Between a small motor and a robot's side brush runs one intermediate gear, which must bring 6,000 rpm down to 200 together with the wheel after it. All teeth are module 0.5 with a 20 degree pressure angle. A brass pinion with 12 teeth, shifted out by 0.3 module, drives it at a centre distance of 18 mm. It drives a nylon wheel with 72 teeth, shifted in by 0.3 and 4 mm wide, at 21 mm. That wheel peaks at 0.1 N m and lies between 5.5 and 9.5 mm above the lower of the two faces that hold the gear endwise, which are 9.6 mm apart. The brass pinion reaches from 0.1 mm below that lower face to 4.4 mm above it. These heights are taken with the motor underneath. The gear spins on a fixed, ground 2 mm steel pin, greased once for life in a closed case. We need 300,000 a year.

The ratio is 30:1. The 72-tooth wheel at 21 mm needs a 12-tooth pinion, which gives 6:1, so the other end has 60 teeth for 5:1. Both are one moulding, which keeps them concentric without a joint.

Acetal runs well on a steel pin and against both brass and nylon. The pinion is shifted out by 0.3 module to thicken its roots, and the 60-tooth wheel is shifted in by the same, so the centre distances stay at their plain values. At the peak, the pinion's teeth carry 0.1/0.018 = 5.6 N over 4 mm, about 9 MPa.

The large wheel is 4 mm wide at its teeth, but its web is 2.4 mm, so that the rim cools evenly and stays round. The gear is 9.4 mm long, which leaves 0.2 mm of end play. The 2.1 mm bore runs right through and guides it over its full length. The gate is on the hub, away from the teeth.

The model, in build123d:

```python
"""Brush gear."""

import math
from build123d import *

DRAFT = 0.6
PRESSURE, BACKLASH, SHIFT = math.radians(20), 0.1, 0.3
BRUSH_STAGES = [(0.5, 12, 60), (0.5, 12, 72)]                                       # 30 : 1
GEAR_LOW = 2.2
GEAR_HIGH = 11.6
FACE = 4.0
GEAR_WEB = 2.4
GEAR_PIN = 2.0


def out_at(r, angle, about=(0, 0)):
    return about[0] + r * math.cos(math.radians(angle)), about[1] + r * math.sin(math.radians(angle))


def disc(d, at=(0, 0)):
    return lambda grow=0: Wire([Edge.make_circle(d / 2 + grow, Plane(origin=(at[0], at[1], 0), x_dir=(0.8, 0.6, 0), z_dir=(0, 0, 1)))])


def toothed(module, teeth, shift=0, at=(0, 0), angle=0):
    """20 degree involute teeth, each flank one arc; a tooth points along angle."""
    pitch = module * teeth / 2
    base, tip, root = pitch * math.cos(PRESSURE), pitch + module * (1 + shift), pitch - module * (1.25 - shift)
    involute = lambda r: math.tan(a := math.acos(min(base / r, 1))) - a
    half = lambda r: math.degrees((math.pi / 2 + 2 * shift * math.tan(PRESSURE) - BACKLASH) / teeth + involute(pitch) - involute(r))
    low = base if base > root + 0.05 else root

    def wire(grow=0):
        edges = []
        for k in range(teeth):
            spot = lambda r, side, n=k: out_at(r, angle + 360 * n / teeth + side * half(r), at)
            edges += [Edge.make_line(spot(root, -1), spot(low, -1))] if low > root else []
            edges += [Edge.make_three_point_arc(*(spot(r, -1) for r in (low, 0.6 * low + 0.4 * tip, tip))), Edge.make_line(spot(tip, -1), spot(tip, 1)),
                      Edge.make_three_point_arc(*(spot(r, 1) for r in (tip, 0.6 * low + 0.4 * tip, low)))]
            edges += [Edge.make_line(spot(low, 1), spot(root, 1))] if low > root else []
            edges.append(Edge.make_line(spot(root, 1), spot(root, -1, k + 1)))
        return Wire(edges)
    return wire


def stepped(outline, *levels, on=Plane.XY):
    """A ruled solid through the outline at (height, grow)."""
    return Solid.make_loft([outline(grow).moved(on.location * Pos(0, 0, z)) for z, grow in levels], ruled=True)


def prism(outline, z0, z1, draft=0.0, grow=0.0, on=Plane.XY):
    """The outline extruded from z0 to z1, narrowing by the draft."""
    if draft:
        return stepped(outline, (z0, grow), (z1, grow - lean(z1 - z0, draft)), on=on)
    return Solid.extrude(Face(outline(grow)).moved(on.location * Pos(0, 0, z0)), on.z_dir * (z1 - z0))


def lean(height, draft=DRAFT):
    return abs(height) * math.tan(math.radians(draft))


def many(outlines):
    return [outlines] if callable(outlines) else list(outlines)


def pad(outlines, z0, z1, draft=DRAFT, grow=0.0, on=Plane.XY):
    """Extrusion feature; low walls need no draft."""
    add([prism(o, z0, z1, draft * (abs(z1 - z0) > 2.9), grow, on) for o in many(outlines)])


def pocket(outlines, z0, z1, draft=DRAFT, grow=0.0, on=Plane.XY):
    """Cut feature, from its mouth at z0 to its floor at z1."""
    add([prism(o, z0, z1, draft * (abs(z1 - z0) > 2.9), grow, on) for o in many(outlines)], mode=Mode.SUBTRACT)


def remove(*solids):
    add(list(solids), mode=Mode.SUBTRACT)


def shift_of(teeth):
    return SHIFT if teeth == 12 else 0 if teeth in (36, 56) else -SHIFT


def gear_body(stage, z0, z1):
    """The driven wheel of a stage; large ones have a thinner web."""
    module, _, teeth = stage
    pad(toothed(module, teeth, shift_of(teeth)), z0, z1, 0)
    if module * teeth > 24:
        for face, way in ((z0, 1), (z1, -1)):
            remove(prism(disc(module * (teeth - 8)), face, face + way * (z1 - z0 - GEAR_WEB) / 2).cut(prism(disc(12), z0, z1)))


def compound_gear(driven, driving):
    with BuildPart() as gear:
        gear_body(driven, 0, FACE)
        pad(toothed(driving[0], driving[1], SHIFT), FACE, GEAR_HIGH - GEAR_LOW, 0)
        pocket(disc(GEAR_PIN + 0.1), 0, GEAR_HIGH - GEAR_LOW, 0)
    return gear.part


result = compound_gear(*BRUSH_STAGES)
```
